Behind a chiller's dark window, lamps on a circuit board about 10 mm away shine through symbols cut in a black mask, and this part has to spread their light so that each symbol looks evenly lit. It is bonded to the back of the mask, 174 × 100 mm; measured in mm right of/above the window's centre, six key symbols up to 9 mm across lie at ±11.2, ±33.6 and ±56, all at −31, and four 5 mm squares at −47/27.5, −47/16.5, −45/−15 and −2/−15. A digit display of 91.5 × 44 mm, centred at 4/15.5, comes forward through it into the mask, and behind each key a sprung 10 mm coil presses on it and senses a finger through it and through mask and window, which are 2.5 mm thick together; 600 a year, indoors.

Two things meet here: the light must scatter, and the touch coils must still feel a finger. White PET film of 0.5 mm does the first and doesn't conduct, so it can't screen the coils. It takes the distance from coil to finger from 2.5 to 3 mm.

One piece of 128 × 88 mm covers all ten symbols, so there are no strips to line up one by one. The outer coils reach 61 mm from the centre and the film 64, so each coil rests on it completely.

The display has its own light and needs to pass, so the film has an opening of 93.5 × 46 mm, 1 mm larger all round. Between this opening and the nearest lamp symbols there is still 1.75 mm of film.

The outline is flat with 3 mm corners and is laser-cut, which needs no tool for 600 a year.

The model, in CadQuery:

```python
"""Diffuser."""

import cadquery as cq

WINDOW = (172, 84)
WINDOW_R = 3
FILM_T = 0.5
DIGIT_PITCH = 30.5
DISPLAY, DISPLAY_AT = (3 * DIGIT_PITCH, 44, 11), (4, 15.5)
KEY_PITCH = 22.4
KEY_Y = -31
KEYS = [((k - 2.5) * KEY_PITCH, KEY_Y) for k in range(6)]

result = (
    cq.Workplane("XY")
    .rect(2 * KEYS[-1][0] + 16, WINDOW[1] + 4)
    .extrude(-FILM_T)
    .edges("|Z")
    .fillet(WINDOW_R)
    .cut(
        cq.Workplane("XY")
        .center(*DISPLAY_AT)
        .rect(DISPLAY[0] + 2, DISPLAY[1] + 2)
        .extrude(-FILM_T)
    )
)
```
